Design the backbone of a 230 g ducted drone; we build 50 a year. Datum: the craft's centre, x to the left, y to the rear.

- Motors below at (±37.1, ±37.1), each with four M2 threads on a 9 mm circle, in line with x and y. The guard's hubs sit on top and leave a 14.8 mm round pocket for the plate.
- Board standoffs, for 3.5 mm holes, at 18.03 on both axes. An eight-wire harness passes between them.
- Electronics tub below: M2 screws at 24.3 on both axes.
- Rubber dampers for 5.6 mm holes at (±24.3, −35) and (±14.7, −20), drawn in from above.
- Antenna mount: M2 at (±12.7, 48).
- Video transmitter, 24 × 16, taped on at (0, 35); its leads come up from below.

Each motor lifts up to 2 N. A 3 m/s wall bump puts about 140 N on the guard, parallel to the plate. Dry use.

The bump decides the material. I estimate 420 MPa at the end of the nose slot, to be tested; 7075-T6 yields at 503. Thrust is minor: 2 N × 52.5 mm on an 8 × 2.5 mm arm gives 13 MPa.

The plate is routed and drilled from 2.5 mm sheet in one set-up, then anodised black. Outside corners and window corners are rounded by 1.2 mm or more.

The arms end in 14 mm rounds, 0.4 mm clear of the hubs' pockets. The harness window is a 22 mm square turned 45 degrees with 8 mm corners, which leaves 4 mm of metal to each standoff hole. Each damper hole has a 2.9 mm ring round it and a 0.3 mm chamfer on top, where the rubber head enters.

Triangular tail windows leave the arms 8 mm wide, save weight and let the transmitter's leads through. Two deck windows lighten the tail and air the transmitter, with a strip for its tape between them.

The part in CadQuery (millimetres):

```python
"""Main plate."""

import math
import cadquery as cq

WHEELBASE = 105
ARM = WHEELBASE / 2
HALF = ARM * math.cos(math.radians(45))
PLATE_T = 2.5
ROTORS = [(-1, 1, 1, 20), (-1, -1, -1, 42), (1, 1, -1, 3), (1, -1, 1, 3)]
M2_CLEAR = 2.2
LEAD_IN = 0.3  # chamfer on top of the damper holes
PAD_R, ARM_W, SHAFT_RELIEF_D, PLATE_FILLET = 7, 8, 4, 1.2
PLATE_HALF = [(0, -27.5), (11, -27.5), (21, -36), (25, -38.8), (34, -40.8), (30, -28), (18, -15), (20.5, -7), (27.2, -3), (27.2, 3), (20.5, 7), (18, 15), (35, 37), (16, 49.6), (16, 52), (0, 52)]
TAIL_WINDOW = [(15.5, 21.2), (30.5, 36.2), (15.5, 44.5)]
NOSE_SLOT_AT, NOSE_SLOT = (17.5, -27.6), (7, 2.6)
HARNESS_WINDOW, HARNESS_WINDOW_R = 22, 8
DECK_WINDOW_X, DECK_WINDOW, DECK_WINDOW_R = 8.7, (6.6, 16), 2  # they lighten the deck and air the transmitter
DAMPERS = [(24.3, -35, 75), (-24.3, -35, 45), (14.7, -20, 60), (-14.7, -20, 30)]  # x, y, and the turn of the damper itself, which the plate does not use
EYELET_D, EYELET_HOLE = 11.4, 5.6
TUB_SCREW_R = 24.3
STACK_PITCH = 25.5
STACK_TURN = 45
STACK_R = STACK_PITCH / math.sqrt(2)
STANDOFF_D = 3.5
FOOT_X = 12.7
FOOT_Y = 48
VTX_Y = 35
MOTOR_PCD = 9


def mirrored(half):
    """A whole outline from its +x half, which starts and ends on the centre line."""
    return [*half[1:-1], *((-x, y) for x, y in reversed(half[1:-1]))]


def on_cross(radius):
    return [(radius, 0), (-radius, 0), (0, radius), (0, -radius)]


def motor_holes(sx, sy):
    """The motor's four holes: three screws pass through the hub, and the last hole stays empty."""
    x, y, r = sx * HALF, sy * HALF, MOTOR_PCD / 2
    return [(x - r, y), (x + r, y), (x, y + sy * r), (x, y - sy * r)]


def corners(face):
    """The vertices at which a face's outlines have a kink."""
    kinks = []
    for vertex in face.Vertices():
        at = vertex.Center()
        tangents = []
        for edge in face.Edges():
            if (edge.startPoint() - at).Length < 0.001:
                tangents.append(edge.tangentAt(0))
            elif (edge.endPoint() - at).Length < 0.001:
                tangents.append(edge.tangentAt(1))
        if len(tangents) == 2 and tangents[0].cross(tangents[1]).Length > math.sin(math.radians(1)):
            kinks.append(vertex)
    return kinks


STACK_SCREWS = on_cross(STACK_R)  # left, right, rear, front
DAMPER_SEATS = [(x, y) for x, y, _ in DAMPERS]
FOOT_SCREWS = [(FOOT_X, FOOT_Y), (-FOOT_X, FOOT_Y)]


def plate_holes():
    """The main plate's drilled holes, by diameter."""
    return {
        M2_CLEAR: [*(hole for sx, sy, _, _ in ROTORS for hole in motor_holes(sx, sy)), *on_cross(TUB_SCREW_R), *FOOT_SCREWS],
        STANDOFF_D: STACK_SCREWS,
        SHAFT_RELIEF_D: [(sx * HALF, sy * HALF) for sx, sy, _, _ in ROTORS],
    }


plate_points = mirrored(PLATE_HALF)
left_window = [(-x, y) for x, y in reversed(TAIL_WINDOW)]

outline = (
    cq.Sketch()
    .polygon([*plate_points, plate_points[0]])
    .rect(WHEELBASE, ARM_W, angle=45)
    .rect(WHEELBASE, ARM_W, angle=-45)
    .parray(ARM, 45, 360, len(ROTORS))
    .circle(PAD_R)
    .reset()
    .push(DAMPER_SEATS)
    .circle(EYELET_D / 2)
    .reset()
    .polygon([*TAIL_WINDOW, TAIL_WINDOW[0]], mode="s")
    .polygon([*left_window, left_window[0]], mode="s")
    .clean()
    .reset()
    .faces()
    .val()
)
outline = outline.fillet2D(PLATE_FILLET, corners(outline))

harness_window = (
    cq.Sketch()
    .rect(HARNESS_WINDOW, HARNESS_WINDOW, angle=STACK_TURN)
    .vertices()
    .fillet(HARNESS_WINDOW_R)
)
deck_windows = (
    cq.Sketch()
    .push([(DECK_WINDOW_X, VTX_Y), (-DECK_WINDOW_X, VTX_Y)])
    .rect(*DECK_WINDOW)
    .reset()
    .vertices()
    .fillet(DECK_WINDOW_R)
)
windows = cq.Workplane("XY").placeSketch(harness_window, deck_windows).extrude(PLATE_T)

plate = (
    cq.Workplane(obj=cq.Solid.extrudeLinear(outline, cq.Vector(0, 0, PLATE_T)))
    .pushPoints([NOSE_SLOT_AT, (-NOSE_SLOT_AT[0], NOSE_SLOT_AT[1])])
    .slot2D(*NOSE_SLOT)
    .cutBlind(PLATE_T)
    .cut(windows)
    .faces(">Z")
    .workplane(origin=(0, 0, 0))
    .pushPoints(DAMPER_SEATS)
    .cskHole(EYELET_HOLE, EYELET_HOLE + 2 * LEAD_IN, 90)
)
for diameter, places in plate_holes().items():
    plate = plate.pushPoints(places).hole(diameter)

result = plate
```
